A popcorn pot needs a cover that keeps the corn in, lets steam out and gives the popped corn room. Heights are from the ledge it rests on.

- Ledge: flat between radii 85.4 and 87.6 mm, inside a rim of 178 mm bore that stands 5 mm high.
- Add at least 0.95 litres above the ledge, and rise no more than 110 mm.
- Pass the steam of 50 g of corn; hold back 6 mm kernels.
- Two fittings sit on opposite sides, with feet 48 × 9 mm: a flat 24 mm middle and wings of 81 mm radius. The middles are at radius 75.8, height 33.1, and face 19° upward.
- A knob with a 20 mm base stands at the top centre, held by a 3.9 mm screw from inside.
- The latch holds one side down with about 17 N.
- Hot, greasy, in contact with food, washed by hand.
- Yearly need: 20,000.

The dome does two jobs: it gives the corn room, and its curve stiffens thin sheet. It is drawn from 0.6 mm DC01, with a blank about 1.5 times the punch, so one draw is enough. It rises 63 mm and adds 1.05 litres. The top is flat over 70 mm, which seats the knob round a 4.5 mm hole.

Thirty-two vents of 5.5 mm, in eight rows of four, give 760 mm² and stop a 6 mm kernel. They are pierced after the draw so that they stay round.

The flange turns out over a 4 mm radius, and its edge is curled into a 3 mm bead. The bead hides the cut edge, stiffens the rim and rests on the ledge. At 177 mm over all it has 0.5 mm of play in the bore.

The sides are a sphere of 81 mm radius, to match the feet's wings, with a flat about 23 mm across for each foot's middle. A baked ceramic coat covers the steel.

The part in OpenSCAD (millimetres):

```openscad
// Lid.

$fn = 96;
REV_FN = 180; // facets of the large revolved forms
eps = 0.01;

DIE_R = 4; // what the sheet is drawn over
LID_SHEET = 0.6;
LID_D = 177;
LID_H = 63;
DOME_R = 81;
LID_SHOULDER = 44;
BEAD_D = 3;
BEAD_ANGLE = 300; // the cut edge is curled in under the flange
DOME_Z = BEAD_D + DIE_R; // centre of the dome's sphere
BLEND = asin((LID_H - DOME_Z - LID_SHOULDER) / (DOME_R - LID_SHOULDER)); // latitude where the shoulder begins
CROWN_R = (DOME_R - LID_SHOULDER) * cos(BLEND); // the flat top
VENT_D = 5.5;
VENT_ROWS = 8;
VENT_RADII = [19, 30.5, 42, 53.5];
SCREW_HOLE = 4.5;
FOOT_MID = 24;
WING_FLAT = 2.5;
FOOT_LATITUDE = 19; // middle of the lid's two feet

// How far inside a wall of this radius the middle of a foot lies.
function flat_depth(radius) =
    let (land = (FOOT_MID / 2 + WING_FLAT) / radius * 180 / PI)
    radius * (1 - cos(land)) - WING_FLAT * sin(land);

// The point of a circle at an angle in degrees.
function on_arc(centre, radius, angle) =
    centre + radius * [cos(angle), sin(angle)];

// The points of an arc that follow its first one.
function arc(centre, radius, start, end, steps) =
    [for (i = [1 : steps]) on_arc(centre, radius, start + (end - start) * i / steps)];

// All that lies outside the flat seat of a foot.
module beyond_seat(inset) {
    translate([0, 0, DOME_Z])
        rotate([0, 90 - FOOT_LATITUDE, 0])
            translate([-DOME_R / 2, -DOME_R / 2, DOME_R - flat_depth(DOME_R) - inset])
                cube([DOME_R, DOME_R, DOME_R / 2]);
}

// The solid form of the lid above its flange's radius, inset from the outside
// and lengthened at the bottom.
module dome(inset, below) {
    wall_r = DOME_R - inset;
    shoulder_r = LID_SHOULDER - inset;
    wall_centre = [0, DOME_Z];
    shoulder_centre = [CROWN_R, LID_H - LID_SHOULDER];
    difference() {
        rotate_extrude($fn = REV_FN)
            polygon(concat(
                [[0, DOME_Z - below], [wall_r, DOME_Z - below], [wall_r, DOME_Z]],
                arc(wall_centre, wall_r, 0, BLEND, 8),
                arc(shoulder_centre, shoulder_r, BLEND, 90, 24),
                [[0, LID_H - inset]]
            ));
        for (side = [0, 180])
            rotate([0, 0, side]) beyond_seat(inset);
    }
}

// The drawn radius, the flat flange and its curled bead.
module flange() {
    root = [DOME_R + DIE_R, DOME_Z];
    bead = [(LID_D - BEAD_D) / 2, BEAD_D / 2];
    bead_r = BEAD_D / 2;
    bead_end = 90 - BEAD_ANGLE;
    rotate_extrude($fn = REV_FN)
        polygon(concat(
            [[DOME_R, DOME_Z]],
            arc(root, DIE_R, 180, 270, 8),
            [[bead[0], BEAD_D]],
            arc(bead, bead_r, 90, bead_end, 20),
            [on_arc(bead, bead_r - LID_SHEET, bead_end)],
            arc(bead, bead_r - LID_SHEET, bead_end, 90, 20),
            [[root[0], BEAD_D - LID_SHEET]],
            arc(root, DIE_R + LID_SHEET, 270, 180, 8)
        ));
}

// A cutter for one vent, square to the dome.
module vent(radius) {
    lean = asin(max(radius - CROWN_R, 0) / LID_SHOULDER);
    translate([radius, 0, LID_H - LID_SHOULDER * (1 - cos(lean))])
        rotate([0, lean, 0])
            cylinder(d = VENT_D, h = 6 * LID_SHEET, center = true);
}

module shell() {
    difference() {
        dome(0, eps);
        dome(LID_SHEET, 2 * eps);
    }
    flange();
}

module lid() {
    difference() {
        shell();
        translate([0, 0, -eps])
            cylinder(d = SCREW_HOLE, h = LID_H + 2 * eps);
        for (radius = VENT_RADII, row = [0 : VENT_ROWS - 1])
            rotate([0, 0, row * 360 / VENT_ROWS]) vent(radius);
    }
}

lid();
```
